A floor-standing transformer of 326 kg rests on two of these, one under each end. Positions in mm are from the unit's centre (x sideways, y front to back) and the floor (z).

- Carry a flat sheet-steel floor pan at z 76, held by M8 bolts at x 346, y ±195.
- Rubber mounts, 50 mm square, stand on the pan at x 346, y ±88. Each has an M12 x 50 bolt, put in from below. The unit's four mounts may carry all its weight.
- Take 1/2 in floor anchors at x 356, y ±250, tightened with the unit standing in place.
- Cooling air enters between the feet from front and rear: keep everything inside x 310 free.
- Stay within the case's outline, x 381 and y ±305.
- Indoor electrical rooms.
- One design for both ends; 4,000 a year.

The foot has to hold the pan 76 mm up, pass the mounts' load to the floor and leave its anchors within reach. It is a channel of 4 mm S235 plate, laser-cut, bent and powder-coated, 580 mm long with 62 mm flanges.

The web stands inboard, at x 318, and the channel opens outward. A spanner then reaches anchors and pan bolts from the unit's side, and 636 mm stays open between the feet for air. The 68 mm between the flanges lets an M12 x 50 bolt, 57.5 mm long with its head, stand upright and go in.

Each mount carries 326 × 9.81 / 4 = 800 N, 24 mm out from the web. If only the 50 mm of flange under the mount bent, the stress would be 800 × 24 / (50 × 4² / 6) = 144 MPa, against a yield of 235. In 3 mm plate it would pass 250.

The holes are symmetrical front to back, so the same foot, turned half a turn, fits the other end.

The part in FreeCAD (millimetres):

```python
"""Foot. A channel that opens toward -x; the origin is under the back of its web."""

import FreeCAD as App
import Part
from FreeCAD import Vector

CLEAR = {6: 6.6, 8: 9, 10: 11, 12: 13.5}  # ISO 273, medium
FOOT_H = 76
PLATE, PLATE_CORNER = 4, 5  # thickness, and the radius of the flanges' corners
FOOT_X = 318  # the web's inner face
FOOT_W, FOOT_L = 62, 580
ANCHOR_X, ANCHOR_Y, ANCHOR_D = 356, 250, 14.3  # 1/2 in floor anchors
FOOT_BOLT_Y = 195  # floor pan to foot
MOUNT_X, MOUNT_Y = 346, 88  # the rubber mounts' bolts
EPS = 0.001


def rounded_block(flange, back, bottom, top, length, radius):
    """A block from x = -flange to back, with its two long edges at the back rounded."""
    block = Part.makeBox(flange + back, length, top - bottom, Vector(-flange, -length / 2, bottom))
    edges = [
        e for e in block.Edges
        if abs(e.CenterOfMass.x - back) < EPS and abs(e.CenterOfMass.y) < EPS
    ]
    return block.makeFillet(radius, edges)


def channel(height, flange, thickness, length):
    """A channel along y with its back at x = 0, open toward -x."""
    outside = rounded_block(flange, 0, 0, height, length, 2 * thickness)
    inside = rounded_block(flange, -thickness, thickness, height - thickness, length, thickness)
    return outside.cut(inside)


foot = channel(FOOT_H, FOOT_W, PLATE, FOOT_L)
corners = [
    e for e in foot.Edges
    if abs(e.CenterOfMass.x + FOOT_W) < EPS and abs(e.CenterOfMass.y) > FOOT_L / 2 - EPS
]
foot = foot.makeFillet(PLATE_CORNER, corners)

holes = []
for side in (-1, 1):
    holes.append(Part.makeCylinder(ANCHOR_D / 2, PLATE, Vector(FOOT_X - ANCHOR_X, side * ANCHOR_Y, 0)))
    for y, diameter in ((FOOT_BOLT_Y, CLEAR[8]), (MOUNT_Y, CLEAR[12])):
        holes.append(Part.makeCylinder(diameter / 2, PLATE, Vector(FOOT_X - MOUNT_X, side * y, FOOT_H - PLATE)))

result = foot.cut(holes)
Part.show(result)
```
